A robot's outer arm needs a lid over its drives, 1,500 a year; from the lift shaft's axis, with the arm's rim at z 0, the rim has a nose 46 mm wide at y −51, sides of R1080 that are widest, 130 mm, at y 166 and end at y −29 and 316, and a tail 44 mm wide at y 332. M4 threads lie at (±49, 41) and (±47, 306); inside, 40 mm square motors at y 169 and 216 reach z 114 and 92, a 60 mm one at y 275 reaches z 80, and the nut on the shaft reaches z 72. The Ø20 shaft and its Ø39 buffer slide through the top, the shaft's upper end, in a Ø38 collar, sinks to z 85 at the foot of the stroke, and a fixed panel, 74 mm wide from y 104 to 301 with R16 corners and its top at z 128, must stay in place when the lid is lifted off; a 12 mm test finger mustn't enter.

Lifting off past a fixed panel means that every opening and wall must run straight up, which is also how a mould opens. I injection mould the cover in flame-retardant ABS, with a 3 mm wall and 1.5° of draft.

The top lies at 128 mm, level with the panel, and the opening leaves about 0.5 mm round it. The shaft passes through a boss with a Ø43 hole. That gives the buffer 2 mm all round and leaves 11.5 mm beside the bare shaft, less than the test finger. At the foot of the stroke the shaft's end lies 30 mm down in the boss, and a finger can follow it that far. It can't pass into the lid: the collar leaves about 4 mm to the boss's wall, and 8 mm at the rear, where that wall ends.

The four screws sit at the bottom of wells, 9 mm across for 8 mm pan heads. Only 3 mm of plastic is clamped there, close to the rim, so short M4 screws do. The wells run along the mould's pull and need no slides.

The nose slopes, and the sides are scooped above a shelf.

CAD program (CadQuery, mm):

```python
"""Cover."""

import math
import cadquery as cq

CLEAR = {3: 3.4, 4: 4.5, 5: 5.5, 6: 6.6, 8: 9}
HALF_W, WIDEST_Y, SIDE_R = 65, 166, 1080
NOSE_X, NOSE_Y, CHEEK_Y, HIP_Y, TAIL = 23, -51, -29, 316, (22, 332)
COVER_H, COVER_WALL, COVER_DRAFT, COVER_BEVEL = 128, 3, 1.5, 8
NOSE_H, NOSE_SLOPE, NOSE_R, SHELF_Z, SHELF_SLOPE = 75, 28.5, 44, 24, 50
UPPER_PLAN = [(0, -70), (30.5, -70), (47.5, 87), (72, 114), (72, 216), (30, 350), (0, 350)]  # walls above the shelves
BOSS_D, BOSS_H, BOSS_HOLE, WELL_D = 51, 115, 43, 9
PANEL_W = 74
PANEL_Y = (104, 301)
PANEL_R = 16
PANEL_GAP = 0.6


def pairs(*points):
    return [(s * x, y) for x, y in points for s in (1, -1)]


COVER_SCREWS = pairs((49, 41), (47, 306))


def tan(angle):
    return math.tan(math.radians(angle))


def boss(d, tip, root, angle):
    """A round boss or cored hole, d across at height tip, that widens by its draft toward root."""
    foot = d / 2 + abs(root - tip) * tan(angle)
    return (
        cq.Workplane("XZ")
        .polyline([(0, tip), (d / 2, tip), (foot, root), (0, root)])
        .close()
        .revolve(360, (0, 0), (0, 1))
    )


def plan(corners, inset):
    """The corners of a counterclockwise outline, with every side moved in by inset."""
    moved = []
    for i, (x, y) in enumerate(corners):
        (x0, y0), (x1, y1) = corners[i - 1], corners[(i + 1) % len(corners)]
        a, b = math.hypot(x - x0, y - y0), math.hypot(x1 - x, y1 - y)
        ax, ay = (y0 - y) / a, (x - x0) / a
        bx, by = (y - y1) / b, (x1 - x) / b
        k = inset / (1 + ax * bx + ay * by)
        moved.append((x + k * (ax + bx), y + k * (ay + by)))
    return moved


def drafted(corners, height):
    """The outline, drawn from z = 0 up to height with its sides leaning in."""
    low = [(x, y, 0) for x, y in corners]
    high = [(x, y, height) for x, y in plan(corners, height * tan(COVER_DRAFT))]
    rings = [low[::-1], high]
    rings += [[low[i - 1], low[i], high[i], high[i - 1]] for i in range(len(low))]
    faces = [
        cq.Face.makeFromWires(cq.Wire.makePolygon([cq.Vector(*p) for p in ring], close=True))
        for ring in rings
    ]
    return cq.Workplane(obj=cq.Solid.makeSolid(cq.Shell.makeShell(faces)))


def flank(y):
    return HALF_W - SIDE_R + math.sqrt(SIDE_R**2 - (y - WIDEST_Y) ** 2), y


def head(inset, longer):
    """The drafted head: straight nose and tail sides between two bowed flanks."""
    def beyond(a, b):
        return 2 * b[0] - a[0], 2 * b[1] - a[1]

    nose = (NOSE_X, NOSE_Y - longer)
    right = [nose, beyond(nose, flank(CHEEK_Y - longer)), beyond(TAIL, flank(HIP_Y)), TAIL]
    corners = right + [(-x, y) for x, y in reversed(right)]

    r, lean, low, high = SIDE_R - inset, tan(COVER_DRAFT), -10, COVER_H + 10
    side = (
        cq.Workplane("XZ", origin=(HALF_W - SIDE_R, WIDEST_Y, 0))
        .polyline([(0, low), (-(r - low * lean), low), (-(r - high * lean), high), (0, high)])
        .close()
        .revolve(360, (0, 0), (0, 1))
    )
    return drafted(plan(corners, inset), COVER_H - inset).intersect(side).intersect(side.mirror("YZ"))


def nose_section(side, out, inset):
    """The side view of the nose, at its crease (out = 0) or further out on its bevel."""
    def at(y, z):
        return cq.Vector(side * (NOSE_X + out + (y - NOSE_Y) / 11 - 0.4 * inset), y, z)

    front, top, slope, lean = NOSE_Y + inset + out, NOSE_H - 1.14 * inset - 0.6 * out, tan(NOSE_SLOPE), tan(COVER_DRAFT)
    knee = (top + front * slope) / (1 - lean * slope)
    corners = [at(350, -5), at(front - 5 * lean, -5), at(front + knee * lean, knee), at(350, top + 350 * slope)]
    face = cq.Face.makeFromWires(cq.Wire.makePolygon(corners, close=True))
    corner = min(face.Vertices(), key=lambda v: (v.Center() - corners[2]).Length)
    return face.fillet2D(NOSE_R - inset - 0.8 * out, [corner]).outerWire()


def cover_body(inset):
    r, z = SIDE_R - inset, SHELF_Z - 0.4 * inset
    scoops = (
        cq.Workplane("XZ", origin=(HALF_W - SIDE_R, WIDEST_Y, 0))
        .polyline([(r + 1, z - 2), (r + 1, COVER_H + 5), (r - 29, COVER_H + 5), (r - 29, z - 2 + 30 * tan(SHELF_SLOPE))])
        .close()
        .revolve(360, (0, 0), (0, 1))
        .intersect(cq.Workplane().box(150, 400, 400).translate((0, 140, 0)))
        .cut(drafted(plan(UPPER_PLAN, inset), COVER_H + 10))
    )
    front, rear = scoops.solids("<Y"), scoops.solids(">Y")
    corner = front.vertices(cq.selectors.NearestToPointSelector((*UPPER_PLAN[2], SHELF_Z + 18))).val()
    front = front.edges().filter(lambda e: e.distance(corner) < 0.01).fillet(5 + inset)

    sections = [nose_section(side, out, inset) for side, out in ((-1, 36), (-1, 0), (1, 0), (1, 36))]
    nose = cq.Workplane(obj=cq.Solid.makeLoft(sections, True))
    return (
        head(inset, longer=20)
        .cut(rear)
        .cut(rear.mirror("YZ"))
        .edges(">Z")
        .chamfer(COVER_BEVEL - 0.6 * inset)
        .intersect(nose)
        .cut(front)
        .cut(front.mirror("YZ"))
    )


def creases(part):
    """The edges above z = 0 at which two faces meet at an angle."""
    found = []
    for edge in part.Edges():
        middle = edge.positionAt(0.5)
        if middle.z > 0.1:
            n = [face.normalAt(middle) for face in edge.ancestors(part, "Face").Faces()]
            if math.degrees(n[0].getAngle(n[-1])) > 3:
                found.append(edge)
    return found


def boss_foot(edge):
    """Whether the edge runs around the boss where it meets the nose."""
    return all(
        math.hypot(p.x, p.y) < BOSS_D / 2 + 1.5 and p.z < BOSS_H - 5
        for p in edge.positions([0, 0.5, 1])
    )


def cover_openings():
    w, gap = COVER_WALL, PANEL_GAP
    panel = (
        cq.Sketch()
        .rect(PANEL_W + 2 * gap, PANEL_Y[1] - PANEL_Y[0] + 2 * gap)
        .vertices()
        .fillet(PANEL_R + gap)
    )
    return (
        cq.Workplane(origin=(0, sum(PANEL_Y) / 2, COVER_H - w - 1))
        .placeSketch(panel)
        .extrude(w + 1, taper=1)
        .union(cq.Workplane(origin=(0, 0, BOSS_H - w)).circle(BOSS_HOLE / 2).extrude(w))
        .union(cq.Workplane().pushPoints(COVER_SCREWS).circle(CLEAR[4] / 2).extrude(w))
    )


def make_cover():
    w = COVER_WALL
    room = cover_body(w).union(boss(BOSS_D - 2 * w, BOSS_H - w, 50, 1))
    room = room.edges().filter(boss_foot).fillet(3 + w)
    for x, y in COVER_SCREWS:
        room = room.cut(boss(WELL_D + 4, 0, 70, 0.5).translate((x, y, 0)))

    cover = cover_body(0)
    edges = [
        e for e in creases(cover.val())
        if not (260 < e.positionAt(0.5).y < 300 and e.positionAt(0.5).z < 45)  # the rear shelves run out crisp
    ]
    cover = cover.newObject(edges).fillet(3)
    cover = cover.union(boss(BOSS_D, BOSS_H, 50, 1))
    cover = cover.edges().filter(boss_foot).fillet(3)
    cover = cover.cut(room)
    for x, y in COVER_SCREWS:
        cover = cover.cut(boss(WELL_D, w, 70, 0.5).translate((x, y, 0)))
    return cover.cut(cover_openings())


result = make_cover()
```
